- Catches grease from a rack and pinion along the side of a runway beam. Five lie in a row, one every 2,000 mm.
- Datum: the beam's side face, and the height of the pinion's axis.
- Pinion: teeth from 20.5 to 48.5 mm off the face, with a tip radius of 50.75 mm. It passes along the tray.
- Rack: above the pinion, out to 49 mm from the face.
- Below: ribs at the columns reach up to 70 mm under the axis.
- Beam: M6 threads 48 mm under the axis, at each tray's middle and 600 mm to both sides. They are reached from the open side, with 10.5 mm screw heads.
- Number: 120 a year.

Between the ribs and the passing teeth there are only 19 mm of height, so the tray must be thin and flat: 2 mm DC01 sheet, laser cut, folded to a channel and powder coated.

Its underside lies 68 mm below the axis, 2 mm above the ribs. The outer lip is 14 mm high, which leaves 3 mm under the teeth. The back is 30 mm high and takes the three screws through 6.6 mm holes, 20 mm up. At that height the screw heads and the key just pass over the lip.

The width of 60 mm reaches 11 mm past the rack. A length of 1,998 mm leaves 2 mm between neighbours, so that each can go in by itself. The ends are open. That keeps it to two bends, but much grease would run out there, so the trays need wiping.

The model, in CadQuery:

```python
"""Drip tray. y = 0 is the beam's side face, and z = 0 is the tray's underside, 68 below the pinion's axis."""

import cadquery as cq

GUTTER_T = 2
DRIP_L = 2000
DRIP_W = 60
DRIP_BACK = 30
DRIP_LIP = 14
DRIP_BOLTS = (-600, 0, 600)
DRIP_BOLT_UP = 20
CLEAR = {6: 6.6, 8: 9, 10: 11, 12: 13.5, 16: 17.5, 20: 22}  # ISO 273, medium

t, w = GUTTER_T, DRIP_W
channel = (
    cq.Workplane("YZ")
    .workplane(offset=-(DRIP_L - t) / 2)
    .moveTo(2 * t, 0)
    .lineTo(w - 2 * t, 0)
    .tangentArcPoint((w, 2 * t), relative=False)
    .lineTo(w, DRIP_LIP)
    .lineTo(w - t, DRIP_LIP)
    .lineTo(w - t, 2 * t)
    .tangentArcPoint((w - 2 * t, t), relative=False)
    .lineTo(2 * t, t)
    .tangentArcPoint((t, 2 * t), relative=False)
    .lineTo(t, DRIP_BACK)
    .lineTo(0, DRIP_BACK)
    .lineTo(0, 2 * t)
    .tangentArcPoint((2 * t, 0), relative=False)
    .close()
    .extrude(DRIP_L - t)
)

holes = (
    cq.Workplane("XZ")
    .pushPoints([(x, DRIP_BOLT_UP) for x in DRIP_BOLTS])
    .circle(CLEAR[6] / 2)
    .extrude(-GUTTER_T)
)

result = channel.cut(holes)
```
